A linear motor's magnets are glued in a row on a steel plate and need protection from dust, oil mist and steel chips. Design what covers them.
- Plate: 80 wide, 511.7 long, flat on top apart from ribs 0.5 high between the magnets.
- Magnets: 32 blocks, 47 across the plate, 13 along it, 4.5 high, at a pitch of 16 on the centreline. The first and last end 1.35 from the plate's ends.
- Screw bores in the plate begin 27 from the centreline and must stay open.
- The motor's moving part passes 6.3 above the plate and may sink by 0.1. It must never touch.
- Every tenth of a millimetre between magnets and moving part costs force.
- The next plate follows 0.3 beyond each end.
- 2,000 a year.

Chips and oil creep into any joint, so I cast the cover in place instead of fitting a lid. Thermoset resin poured under vacuum fills the 3 mm spaces between the magnets without bubbles and bonds to plate and blocks. A thin steel sheet would be tougher, but it still needs glue and sealing at its edges.

The strip is 50 wide, which gives 1.5 beside the magnets and keeps 2 clear of the screw bores. It stands 5.8 above the plate: 1.3 over the magnets, and 0.5 under the moving part, or 0.4 when that sinks. More resin would cost force and less would leave little to wear.

The sides and ends lean in by half a degree so that the mould comes off. The ends finish flush with the plate, with about 1.3 of resin over the last magnets, so the 0.3 to the next plate stays free.

The model, in build123d:

```python
"""Track cover. z = 0 is the plate's top, x = 0 its centreline; the plate begins at y = 0.15."""

from build123d import *

UP = (Align.CENTER, Align.CENTER, Align.MIN)
RESIN_DRAFT = 0.5  # degrees, on the cover's sides and ends
SKIN = 1.3
POLE_PITCH = 16
POLES = 32
TRACK_L = POLES * POLE_PITCH
END_PLAY = 0.15  # each end of the plate stands back from the plates' pitch of 512, which leaves 0.3 between them
IRON_L = TRACK_L - 2 * END_PLAY
IRON_T = 8.5
STRIP_W = 50
MAGNET_L, MAGNET_W, MAGNET_T = 47, 13, 4.5
RIB_H = 0.5
TRACK_H = IRON_T + MAGNET_T + SKIN
MAGNET_Y = [(k + 0.5) * POLE_PITCH for k in range(POLES)]
RIB_Y = [k * POLE_PITCH for k in range(1, POLES)]


def magnet_row():
    """Magnets and ribs as the cover's resin meets them, above the plate's face."""
    with BuildPart() as row:
        with Locations([(0, y) for y in MAGNET_Y]):
            Box(MAGNET_L, MAGNET_W, MAGNET_T, align=UP)
        with Locations([(0, y) for y in RIB_Y]):
            Box(MAGNET_L, POLE_PITCH - MAGNET_W, RIB_H, align=UP)
    return row.part


def cover_form():
    with BuildPart() as form:
        with BuildSketch():
            with Locations((0, TRACK_L / 2)):
                Rectangle(STRIP_W, IRON_L)
        extrude(amount=TRACK_H - IRON_T, taper=RESIN_DRAFT)
    return form.part


form, row = cover_form(), magnet_row()
with BuildPart() as cover:
    add(form)
    add(row, mode=Mode.SUBTRACT)

result = cover.part
```
